- The toothed digging edge of a small toy claw.
- It sits between two jaw plates whose inner faces are 15.0 mm apart.
- Datum: the line through one round hole in each plate, 4.2 mm in diameter and 5 mm deep, counterbored over the outer 1.2 mm.
- The plates end in a 3.7 mm radius round these holes, and the teeth must reach past it. Behind the line, the nearest neighbour is 3.9 mm away.
- The child sets the edge's angle by hand, and it must stay there while digging.
- Load: 3 N on the edge.
- Fitted without tools or loose fasteners; no sharp edges, since EN 71 applies.
- 100,000 a year.

The edge must hold its angle without a fastener, yet turn when a child wants it to. A plug on each end does this. Each is a hexagon whose three blunted corners are 0.2 mm tight in the 4.2 mm hole, so it grips by friction. The 3 N on the edge, 6 mm out, asks only 18 N mm of the two plugs together. The plugs are 4.6 mm long and stay below the plates' outer faces.

The body is 15 mm wide and 5.8 mm high, and tapers to a 1.6 mm blunt edge. Two V-shaped gaps make three teeth, which stand about 2.3 mm past the plates. The back stays within 3.4 mm of the line, clear of the neighbour behind.

Injection-moulded ABS gives teeth and plugs in one piece. The mould parts through the middle of both, so no slide is needed. A pocket from one side hollows the thick back. On the other side the gaps run on as shallow grooves.

The pocket starts 0.8 mm behind the line, which leaves a rear rim 0.8 mm wide at the mouth. A pocket from 1.5 mm behind the line would leave only 0.1 mm, an edge of about 37° and 12 mm long. That would miss the need for no sharp edges, and it would be too thin to fill reliably.

The kit's plain plug, 0.15 mm tight, is for joints that stay put, yet these turn whenever the child sets the edge. Its narrow lands would wear, and the edge could then slip while digging. Both plugs are therefore built with turns=True, which makes them 0.2 mm tight and their lands broader. First mouldings must show that the pair still holds 18 N mm after repeated turning, and that a child can turn it.

The part in CadQuery (millimetres):

```python
"""Tooth tip."""

import math
import cadquery as cq

DRAFT = 1
THICK = 5
HOLE = 4.2
LEAD = 0.3
CRUSH = 0.2
GUIDE_CLEAR = 0.05  # three corners of a plug are blunted to an interference, and three stand back from the hole
TOOTH_REACH = 6
TOOTH_PITCH = 5.2
TOOTH_GROOVE = 1.2
SLOPE = math.tan(math.radians(DRAFT))


def hex_pegs(length, hole=HOLE):
    """Two plugs in line along y, each reaching length from the middle: a hexagon with three blunted corners that crush in a round hole, as a knurl does, and three that only guide.
    They turn in their holes, so they are tighter and have broader lands, against wear."""
    plane = cq.Workplane("XZ", origin=(0, length, 0))
    pegs = plane.circle((hole + CRUSH) / 2).extrude(2 * length).faces("<Y or >Y").chamfer(LEAD)
    hexagon = plane.polygon(6, hole + 1.5 * CRUSH).extrude(2 * length)
    triangle = plane.polygon(3, 4 * (hole / 2 - GUIDE_CLEAR)).extrude(2 * length)
    return pegs.intersect(hexagon.intersect(triangle))


half = 1.5 * THICK
tip = (
    cq.Workplane("XY")
    .center((TOOTH_REACH - 3) / 2, 0)
    .rect(TOOTH_REACH + 3, 2 * half)
    .extrude(2.9, both=True, taper=DRAFT)
)

# the gaps between the teeth widen from the parting at z = 0
for y in (-TOOTH_PITCH / 2, TOOTH_PITCH / 2):
    gap = (
        cq.Workplane("XY", origin=(0, 0, 2.9))
        .polyline([(2.4, y - 0.5), (TOOTH_REACH + 1, y - 1.2), (TOOTH_REACH + 1, y + 1.2), (2.4, y + 0.5)])
        .close()
        .offset2D(2.9 * SLOPE, "intersection")
        .extrude(-2.9, taper=DRAFT)
    )
    tip = tip.cut(gap).cut(gap.mirror("XY"))

side_profile = (
    cq.Workplane("XZ")
    .polyline([(-3, -1), (-1.6, -2.9), (2.4, -2.9), (TOOTH_REACH, -0.8), (TOOTH_REACH, 0.8), (2.4, 2.9), (-1.6, 2.9), (-3, 1)])
    .close()
    .extrude(10, both=True)
)
tip = tip.intersect(side_profile)

tip = tip.union(hex_pegs(half + 4.6))  # the child turns them to set the edge

# the rim behind it is 0.8 wide, not a sharp edge
pocket = (
    cq.Workplane("XY", origin=(0.2, 0, 2.9))
    .rect(2, 2 * (half - 1.4))
    .extrude(-4.3, taper=DRAFT)
)
tip = tip.cut(pocket)

# the gaps run on as grooves over the back
for y in (-TOOTH_PITCH / 2, TOOTH_PITCH / 2):
    groove = (
        cq.Workplane("XY", origin=(-0.25, y, -3))
        .rect(6.5 + 2 * 0.6 * SLOPE, TOOTH_GROOVE + 2 * 0.6 * SLOPE)
        .extrude(0.6, taper=DRAFT)
    )
    tip = tip.cut(groove)

result = tip
```
